A cylinder rod slides and rotates; this sleeve guides it sideways and makes the rod's seal rotate with it. Datum: the sleeve's lower end, z up.

- The rod is a hexagon, 12.2 mm across flats with 1.5 mm corner radii, hardened and greased. It slides 25 mm through the sleeve.
- From z = 0 to 7 the sleeve is held in a bore of 19.96 mm in the seal's carrier.
- From 7 to 11 it passes through race rings of 20.1 mm bore.
- From 12 to 22 is a drawn-cup needle bearing for a 20 mm shaft, whose needles roll directly on the sleeve.
- The rubber seal lies against the lower end with up to 109 N. It has two lugs, 2.2 mm wide and 0.8 mm high, centred 7.9 mm either side of the axis, on the line square to two opposite flats of the rod.
- 1,000 pieces a year.

A hexagonal hole, a cross slot and lead-ins at both ends can all be pressed from powder in one stroke direction. That avoids broaching a long hole, and the piece is small enough for its own tool. After sintering it is hardened and ground to 20 mm, because the needles run on it.

The hole is 12.35 mm across flats, so the rod slides with 0.075 mm per side. Its corner radius is 1.2 mm against the rod's 1.5 mm, which keeps contact on the flats. The wall over the corners is about 3 mm.

A length of 21.5 mm gives 7 mm of press fit in the carrier and 9.5 mm under the needle bearing. The slot is 2.4 mm wide and 1 mm deep with sloping sides, so it leaves the punch and takes the seal's lugs with 0.1 mm to spare on each side. Each lead-in stops at a 0.15 mm land, which saves the punches from a feather edge.

CAD program (CadQuery, mm):

```python
"""Hexagon guide. The rod's hexagon turns it, and it turns the packing, which is the rod's seal."""

import math

import cadquery as cq

EDGE = 0.3  # broken edge
HEX_HOLE_R = 1.2
GUIDE_HOLE_AF = 12.35
LUG_W = 2.2
LUG_H = 0.8
LUG_PLAY = 0.1
LUG_DRAFT = 10
GUIDE_D, GUIDE_L, PUNCH_LAND = 20, 21.5, 0.15  # the hole's lead-ins end in a land, for the punches


def rounded_hexagon(af, radius):
    corner_r = af / 2 / math.cos(math.radians(30))
    return cq.Sketch().regularPolygon(corner_r, 6, angle=30).vertices().fillet(radius).reset()


def guide_hole(offset=0.0):
    return rounded_hexagon(GUIDE_HOLE_AF + 2 * offset, HEX_HOLE_R + offset)


def lug(length, play=0.0):
    """A lug of the packing along y, standing on z = 0; with play, its slot in the guide."""
    height = LUG_H + 2 * play
    foot = LUG_W / 2 + play
    top = foot - height * math.tan(math.radians(LUG_DRAFT))
    return (
        cq.Workplane("XZ")
        .polyline([(-foot, 0), (foot, 0), (top, height), (-top, height)])
        .close()
        .extrude(length / 2, both=True)
    )


part = cq.Workplane("XY").circle(GUIDE_D / 2).extrude(GUIDE_L).edges("%CIRCLE").chamfer(EDGE)
part = part.cut(cq.Workplane("XY").placeSketch(guide_hole()).extrude(GUIDE_L))
for face, way in ((0, 1), (GUIDE_L, -1)):
    lead_in = (
        cq.Workplane("XY")
        .placeSketch(
            guide_hole(PUNCH_LAND + EDGE).moved(cq.Location((0, 0, face))),
            guide_hole(PUNCH_LAND).moved(cq.Location((0, 0, face + way * EDGE))),
        )
        .loft()
    )
    part = part.cut(lead_in)
part = part.cut(lug(2 * GUIDE_D, LUG_PLAY))

result = part
```
